Front half of a robot's removable belly cover; it also holds the loudspeaker. One a year. Heights from the table, x to the robot's left, y rearward from its centre, in mm.

- Spine panel: four bosses, faces at y = 1.85, x = ±44, heights 160 and 232. Stubs 5.4 across and 1.2 high stand on the lower left and upper right ones. Screws of 2.9 from behind reach 9.8 beyond the faces.
- Rear half: meets this one at y = 2.
- Loudspeaker: centred at height 192, flange 78 across and 4.5 thick, 69 opening. A rear cup presses it forward, with four 2.9 screws at ±32.5 both ways, seated at y = -50.
- Waist band below: top at 146, glued on, with 3.9 recesses at x = ±28, y = -55.5, the second a slot.
- Chest above: from height 250, 70 wide there and 104 at 274. Trim glued on its front stands 1.35 proud.
- Prints may differ by 0.45 between opposite bosses.

The loudspeaker needs a flat seat, so the belly's front is flat, at y = -60. That face also lies on the printer's bed. PLA with 1.8 mm walls is enough for a cover.

A ring inside the front wall centres the speaker's flange with 0.3 mm clearance, and the flange rests on the wall round the 69 mm opening. Four 8 mm bosses take the cup's screws; their pilots stop 1.8 mm short of the outside.

Four lugs grow from the side walls to meet the panel's bosses, with pilots 12 mm deep for the rear screws. The lower left lug has a round 5.7 mm recess. The upper right one has a slot 0.5 mm longer, pointing to the first, which takes up 0.55 mm either way against the expected 0.45.

Two pegs under the front edge place the waist band for gluing, and the top is cut back to clear the chest.

CAD program (CadQuery, mm):

```python
"""Belly front."""

import math
import cadquery as cq

SIDES = (1, -1)  # left, right
CORNERS = [(s, t) for t in (-1, 1) for s in SIDES]  # lower left, lower right, upper left, upper right
Z = cq.Vector(0, 0, 1)
WALL = 1.8
TRIM, GLUE = 1.2, 0.15
SEAM_Y, SEAM_GAP = 2, 0.3  # between front and back halves
PILOT = {2.2: 1.9, 2.9: 2.3, 3.5: 2.8}  # for thread-forming screws
BOSS_D = 9
FIT = 0.3
SPIGOT_D = 5.4
SPIGOT_H = 1.2
SPIGOT_SLOT = 0.5
BELLY = ((146, 58, 88, 60, 3.2), (185, 62, 81, 62, 3.2), (220, 64, 76, 62, 3.2), (243, 60, 73, 58, 3.2), (258, 54, 70, 53, 3.2), (267, 49, 68, 49, 3.2))
CHEST = ((250, 35, 50, 36, 2.8), (263, 44, 52, 38, 2.7), (274, 52, 53, 40, 2.6), (293, 60, 55, 42, 2.5), (316, 62, 55, 43, 2.5), (335, 55, 50, 41, 2.4), (346, 46, 43, 38, 2.3), (352, 39, 37, 36, 2.2))
WAIST = (119, 146)
BELLY_FRONT, BELLY_BACK = -60, 48
BELLY_TOP = ((-70, 250), (-52, 251), (-35, 258), (-15, 265), (20, 265), (55, 257))  # y, z
BELLY_SCREWS = [(s * 44, z) for z in (160, 232) for s in SIDES]
BELLY_SPIGOTS = [BELLY_SCREWS[0], BELLY_SCREWS[3]]  # lower left places each half, upper right clocks it
SPEAKER_Z = 192
SPEAKER_HOLE = 69
SPEAKER_RIM = 78
SPEAKER_Y = BELLY_FRONT + WALL + 2.5  # front of its flange's metal, whose 2.5 gasket meets the wall
CUP_Y = -50
CUP_SCREW = 32.5
WAIST_PEG, FRONT_PEGS = 3.6, [(s * 28, BELLY_FRONT + 4.5) for s in SIDES]


def slab(x, y, z):
    """A box between the given pairs of coordinates."""
    size = [abs(b - a) for a, b in (x, y, z)]
    return cq.Workplane().box(*size, centered=False).translate((min(x), min(y), min(z)))


def both(half):
    return (-half, half)


def blend(rows, z):
    """The row at height z, on curves that pass through the given rows and never overshoot them."""
    rates = [[(v - u) / (b[0] - a[0]) for u, v in zip(a, b)] for a, b in zip(rows, rows[1:])]
    slopes = [rates[0], *([2 * p * q / (p + q) if p * q > 0 else 0 for p, q in zip(a, b)] for a, b in zip(rates, rates[1:])), rates[-1]]
    if not rows[0][0] < z < rows[-1][0]:
        k = 0 if z <= rows[0][0] else -1
        return [v + p * (z - rows[k][0]) for v, p in zip(rows[k], slopes[k])]
    k = sum(r[0] <= z for r in rows) - 1
    h = rows[k + 1][0] - rows[k][0]
    t = (z - rows[k][0]) / h
    return [(1 + 2 * t) * (1 - t) ** 2 * a + t * (1 - t) ** 2 * h * p + t * t * (3 - 2 * t) * b + t * t * (t - 1) * h * q for a, b, p, q in zip(rows[k], rows[k + 1], slopes[k], slopes[k + 1])]


def skin_point(rows, z, turn):
    """The point of a body at height z, turn radians round from the middle of its back."""
    _, half, front, back, n = blend(rows, z)
    u, v = -math.sin(turn), math.cos(turn)
    size = (abs(u) ** n + abs(v) ** n) ** (1 / n)
    return cq.Vector(half * u / size, (back if v > 0 else front) * v / size, z)


def skin(rows, grow=0.0, low=0.0, high=0.0):
    """The smooth solid through rows, grown square to its surface, its ends moved by low and high."""
    z0, z1, around, levels = rows[0][0] + low, rows[-1][0] + high, 56, 26
    fine = [z0 + (z1 - z0) * k / 200 for k in range(201)]
    sizes = [blend(rows, z)[:3] for z in fine]
    run = [0]
    for a, b in zip(sizes, sizes[1:]):
        run.append(run[-1] + math.dist(a, b))
    inner = [fine[sum(r <= run[-1] * k / levels for r in run)] for k in range(1, levels)]
    wires = []
    for z in [z0, *inner, z1]:
        points = []
        for turn in (2 * math.pi * k / around for k in range(around)):
            along = skin_point(rows, z, turn + 0.01) - skin_point(rows, z, turn - 0.01)
            out = along.cross(Z).normalized()
            lean = (skin_point(rows, z + 0.5, turn) - skin_point(rows, z - 0.5, turn)).dot(out)
            points.append(skin_point(rows, z, turn) + out * (grow * math.hypot(1, lean)))
        edge = cq.Edge.makeSpline(points, periodic=True, parameters=list(range(around + 1)))
        wires.append(cq.Wire.assembleEdges([edge]))
    return cq.Solid.makeLoft(wires)


def belly_body(inset):
    """The belly with its flat front and back and its sloping top, made smaller by inset."""
    profile = (
        cq.Workplane("YZ")
        .spline([(y, z - 1.1 * inset) for y, z in BELLY_TOP])
        .lineTo(BELLY_TOP[-1][0], 100)
        .lineTo(BELLY_TOP[0][0], 100)
        .close()
        .extrude(80, both=True)
        .intersect(slab(both(80), (BELLY_FRONT + inset, BELLY_BACK - inset), (50, 350)))
    )
    return cq.Workplane(obj=skin(BELLY, -inset, -1 if inset else 0.2)).intersect(profile)


cup_screws = [(s * CUP_SCREW, SPEAKER_Z + t * CUP_SCREW) for s, t in CORNERS]
cups = cq.Workplane("XZ", origin=(0, CUP_Y, 0)).pushPoints(cup_screws)

room = belly_body(WALL)
for x, z in BELLY_SCREWS:  # lugs
    room = room.cut(slab((x - math.copysign(BOSS_D / 2, x), math.copysign(80, x)), (-12, 10), (z - BOSS_D / 2, z + BOSS_D / 2)))
room = room.cut(cups.circle((BOSS_D - 1) / 2).extrude(15))
ring = (  # the ring that centres the loudspeaker
    cq.Workplane("XZ", origin=(0, SPEAKER_Y + 1, SPEAKER_Z))
    .circle(SPEAKER_RIM / 2 + 2)
    .circle(SPEAKER_RIM / 2 + FIT)
    .extrude(10)
)
room = room.cut(ring)

seam = SEAM_Y - SEAM_GAP / 2
belly = (
    belly_body(0)
    .cut(room)
    .intersect(slab(both(200), (-200, seam), (0, 500)))
    .cut(cq.Workplane(obj=skin(CHEST, GLUE + TRIM + 0.6, -4)))
)
hem = WAIST[1] + 0.2
for x, y in FRONT_PEGS:  # pegs that place the waist for gluing
    peg = cq.Workplane(origin=(x, y, hem)).circle(WAIST_PEG / 2).extrude(-2.2).faces("<Z").chamfer(0.4)
    belly = belly.union(slab((x - 3, x + 3), (BELLY_FRONT + 1, y + 2.5), (hem, hem + 3))).union(peg)

belly = belly.cut(cq.Workplane("XZ", origin=(0, BELLY_FRONT - 1, SPEAKER_Z)).circle(SPEAKER_HOLE / 2).extrude(-5))
belly = belly.cut(
    cq.Workplane("XZ", origin=(0, CUP_Y, 0)).pushPoints(cup_screws).circle(PILOT[2.9] / 2).extrude(8.2)
)
belly = belly.cut(
    cq.Workplane("XZ", origin=(0, SEAM_Y, 0)).pushPoints(BELLY_SCREWS).circle(PILOT[2.9] / 2).extrude(12)
)

# a round recess for the first spigot, and for the second a slot that points to it
first, second = BELLY_SPIGOTS
slot_angle = math.degrees(math.atan2(first[1] - second[1], first[0] - second[0]))
belly = belly.cut(
    cq.Workplane("XZ", origin=(0, seam, 0))
    .pushPoints([first])
    .circle((SPIGOT_D + FIT) / 2)
    .extrude(SPIGOT_H + 0.2)
)
belly = belly.cut(
    cq.Workplane("XZ", origin=(0, seam, 0))
    .pushPoints([second])
    .slot2D(SPIGOT_SLOT + SPIGOT_D + FIT, SPIGOT_D + FIT, slot_angle)
    .extrude(SPIGOT_H + 0.2)
)

result = belly
```
